- Carries permanent magnets on a motor shaft and closes their magnetic circuit.
- Three sit end to end and fill 150 mm of shaft.
- Shaft seat: 36.05 mm, steel.
- Magnets: six poles of curved tiles with 35 mm inner radius, each 25 mm long and spanning 52°, bonded on in two rows per sleeve. They give about 0.75 T in the air gap.
- Torque: 19 N m per sleeve at peak, reversing, at up to 3000 rpm.
- Inertia: at most 0.0008 kg m² per sleeve, because the axis accelerates often.
- Hot running; nothing may loosen.
- Quantity: 9,000 a year.

Magnets and shaft fix the outline: 70 mm outside, 36 mm bore, 50 mm long. The open questions are grip and inertia.

C45 carries the flux and grows with the shaft, so a shrink fit stays tight when hot. With 0.05 mm of interference the pressure is about 100 MPa. That gives a grip in the order of 1,000 N m before the holes weaken it, far above 19. No key is needed. The sleeve is turned from tube and its bore is ground.

A plain ring weighs 1.11 kg and has 0.00086 kg m², over the limit. Six 10 mm holes at 26.5 mm radius bring it to 0.00073. They leave 3.5 mm of steel on each side. Half a pole's flux, 0.75 T over 17.5 mm of arc in the gap, would need about 1.9 T in those 7 mm alone, so the shaft carries part of it.

The model, in build123d:

```python
"""Rotor sleeve. The holes trim the inertia"""

from math import cos, hypot, radians, sin
from build123d import *

RING_EDGE = 0.5
CORE_SEAT_D = 36
CORE_D, CORE_L, CORE_HOLE, CORE_HOLE_R = 70, 50, 10, 26.5
POLES = 6


def polar(radius, angle):
    return radius * cos(radians(angle)), radius * sin(radians(angle))


CORE_HOLES = [polar(CORE_HOLE_R, 360 / POLES * k) for k in range(POLES)]


def broken(points):
    """A contour in which each corner (r, z, size) is chamfered."""
    out = []
    for k, (r, z, *size) in enumerate(points):
        if not size:
            out.append((r, z))
            continue
        for other in (points[k - 1], points[(k + 1) % len(points)]):
            share = size[0] / hypot(other[0] - r, other[1] - z)
            out.append((r + (other[0] - r) * share, z + (other[1] - z) * share))
    return out


def section(points, plane=Plane.XZ):
    """A half section (r, z) to revolve; a corner (r, z, size) is chamfered."""
    with BuildSketch(plane) as sketch:
        Polygon(*broken(points), align=None)
    return sketch.sketch


def ring_section(bore, outside, width, edge=0.3, start=0):
    return section([(bore / 2, start, edge), (outside / 2, start, edge), (outside / 2, start + width, edge), (bore / 2, start + width, edge)])


with BuildPart() as sleeve:
    revolve(ring_section(CORE_SEAT_D, CORE_D, CORE_L, RING_EDGE), Axis.Z)
    with Locations(*CORE_HOLES):
        Hole(CORE_HOLE / 2)

result = sleeve.part
```
